- Joins a column's hose to 3/16 inch tubing on the front of a chromatography system. Two sit side by side, one turned half round; 240 a year.
- Datum: the hose's axis, square to the panel. The two axes are 60 mm apart.
- Hose side: a bought flange adapter, 26 mm high, with a 5/16-24 UNF nose for a flat-bottom port. A guard's back lies 82 mm from the panel, and the adapter must end short of it.
- Tube side: an elbow with the same nose, pointing away from the other block.
- Support: a steel post, 13 mm across with its edge broken 0.5 mm, flush with the panel, tapped M5 13 mm deep, 18 mm from the axis toward the other block. The panel also has a 3.4 mm hole, 7 mm from the axis on the far side.
- A tug of 50 N sideways on the hose; 20 bar; caustic and salt.
- Must come off from the front.

The tug decides how the block is held. With the adapter on, 50 N acts 74 mm above the post and makes 3.7 N m. Over the 6 mm radius of the post's flat end that asks about 620 N of the screw, which an M5 holds easily. So one screw does, and a 3 mm pin in the panel's hole keeps the block from turning.

The screw's head sits 38 mm down a 9.5 mm hole, on a 10 mm floor. A standard 20 mm screw then reaches 10 mm into the post, and little plastic lies under the head to creep.

The body is PPSU, milled to 44 by 28 mm and 48 mm high. That puts the flange 8 mm short of the guard. The inner end stops 3 mm before the middle of the pair, so the two blocks leave 6 mm between them.

Inside, a 3 mm bore from the face port meets another from the end port, 33 mm up. Each port has a flat floor for its fitting.

The model, in CadQuery:

```python
"""Column block. x = 0 is the middle of the pair."""

import cadquery as cq

CLEAR = {2.5: 2.9, 3: 3.4, 4: 4.5, 5: 5.5, 6: 6.6, 10: 11}
PORT_D, PORT_PITCH, PORT_THREAD, PORT_DEPTH = 7.94, 1.058, 7.5, 10  # 5/16-24 UNF flat-bottom port
BORE = 3  # every liquid passage
DOWEL_PRESS = 2.97
COLUMN_PORT_X = 30
CLOCK_DEPTH = 6.5
COLUMN_BLOCK_X, COLUMN_BLOCK_W, COLUMN_BLOCK_H, COLUMN_BLOCK_CORNER = (3, 47), 28, 48, 4  # x from the middle of the pair
COLUMN_BLOCK_SCREW, COLUMN_BLOCK_PIN, COLUMN_BLOCK_PORT_Z = (12, 10), 37, 33  # x and height of the screw's seat; x of the pin that keeps it from turning in the panel
TRAP_SINK_D = 9.5


def core(d, pitch):
    """The tap drill."""
    return round(d - pitch + 0.001, 1)


def port(plane, origin, passage):
    """A tubing port, with its passage drilled so deep from the mouth."""
    mouth = cq.Workplane(plane, origin=origin)
    thread = mouth.circle(PORT_D / 2).extrude(-PORT_THREAD)
    drill = mouth.circle(core(PORT_D, PORT_PITCH) / 2).extrude(-PORT_DEPTH)
    bore = mouth.circle(BORE / 2).extrude(-passage)
    return thread.union(drill).union(bore)


x, seat = COLUMN_BLOCK_SCREW
block = (
    cq.Workplane("XY", origin=(sum(COLUMN_BLOCK_X) / 2, 0, 0))
    .box(COLUMN_BLOCK_X[1] - COLUMN_BLOCK_X[0], COLUMN_BLOCK_W, COLUMN_BLOCK_H, centered=(True, True, False))
    .edges("|Z").fillet(COLUMN_BLOCK_CORNER)
    .faces(">Z").edges().chamfer(1)
    .faces(">Z").workplane(origin=(x, 0, COLUMN_BLOCK_H))
    .cboreHole(CLEAR[5], TRAP_SINK_D, COLUMN_BLOCK_H - seat)
    .faces("<Z").workplane(origin=(COLUMN_BLOCK_PIN, 0, 0))
    .hole(DOWEL_PRESS, CLOCK_DEPTH + 1)
    .cut(port("XY", (COLUMN_PORT_X, 0, COLUMN_BLOCK_H), COLUMN_BLOCK_H - COLUMN_BLOCK_PORT_Z + BORE / 2))
    .cut(port("YZ", (COLUMN_BLOCK_X[1], 0, COLUMN_BLOCK_PORT_Z), COLUMN_BLOCK_X[1] - COLUMN_PORT_X))
)

result = block
```
